Each end of a robot's wrist shaft needs a cover that keeps dust, splashes and fingers off the lock nut. Measure outward from the face of the wrist's ear, which is flat over about 117 mm. On it lies a bush flange of 82 mm diameter, 5 mm high. A slotted nut of 70 mm diameter follows, up to 19 mm. The shaft ends at 30 mm and has an M50 × 1.5 thread, free beyond the nut. Shaft, nut and ear move together, so nothing turns inside the cover. It carries no load except knocks, and must come off for adjusting the nut. With two per robot, 1,200 are needed a year.

The free end of the shaft's thread is already there, so the cap screws onto it and needs no holes in the ear. It is turned from 6061-T6 bar and painted.

The hollow is 86 mm across and 20 mm deep. It clears the bush flange by 2 mm all round and the nut's top by 1 mm. Above it, an M50 × 1.5 thread runs from 20 to 30 mm, so all the shaft's free thread past the cap's ledge is used. A relief groove behind the thread gives the tool room to run out.

A 3 mm crown closes the end, 4 mm beyond the shaft, so the rim reaches the ear before the shaft can touch the crown. The rim is 104 mm across, well inside the ear's face, with 9 mm of wall against knocks. The outer edge has a 3 mm chamfer.

CAD program (build123d, mm):

```python
"""Wrist cap."""

from collections import namedtuple
from build123d import *

Thread = namedtuple("Thread", "male d pitch start end")
Turned = namedtuple("Turned", "profile grooves threads holes", defaults=((), (), ()))  # profile: (d, z, chamfer); groove: (d, d, z, z)


def chamfered(profile):
    """The points (r, z) of a turned profile, with its chamfers."""
    plain, found = [complex(p[0] / 2, p[1]) for p in profile], []
    for k, (point, here) in enumerate(zip(profile, plain)):
        neighbours = (plain[k - 1], plain[(k + 1) % len(plain)])
        found += [here + (n - here) / abs(n - here) * point[2] for n in neighbours] if len(point) > 2 else [here]
    return [(p.real, p.imag) for p in found]


def half_section(profile):
    return Face(Wire.make_polygon([(r, 0, z) for r, z in chamfered(profile)]))


def spun(profile):
    return Solid.revolve(half_section(profile), 360, Axis.Z)


def ring(inside, outside, low, high):
    return spun([(inside, low), (outside, low), (outside, high), (inside, high)])


def drill(holes):
    """Cuts drilled, counterbored, countersunk and tapped holes. A tap drill goes three pitches past the thread."""
    tools = []
    for hole in holes:
        core, floor = hole.d - hole.pitch, -hole.depth - 3 * hole.pitch
        mouth = [(hole.d, 0)]
        if hole.counterbore:
            mouth = [(hole.counterbore[0], 0), (hole.counterbore[0], -hole.counterbore[1]), (hole.d, -hole.counterbore[1])]
        if hole.countersink:
            mouth = [(hole.countersink, 0), (hole.d, (hole.d - hole.countersink) / 2)]
        step = [(hole.d, -hole.depth), (core, -hole.depth)] if hole.pitch else []
        tools.append(hole.at * spun([(0, 0), *mouth, *step, (core, floor), (0, floor - 0.3 * core)]))
    if tools:
        add(tools, mode=Mode.SUBTRACT)


NUT_THREAD = (50, 1.5)
WRIST_CAP = Turned([(0, 34), (50, 34), (50, 20, 0.5), (86, 20), (86, 0, 0.5), (104, 0, 0.5), (104, 37, 3), (0, 37)], [(48, 52, 30, 34)], [Thread(False, *NUT_THREAD, 20, 30)])
piece = WRIST_CAP

with BuildPart() as part:
    revolve(half_section(piece.profile), Axis.Z)
    for groove in piece.grooves:
        add(ring(*groove), mode=Mode.SUBTRACT)
    if piece.holes:
        drill(piece.holes)

result = part.part
```
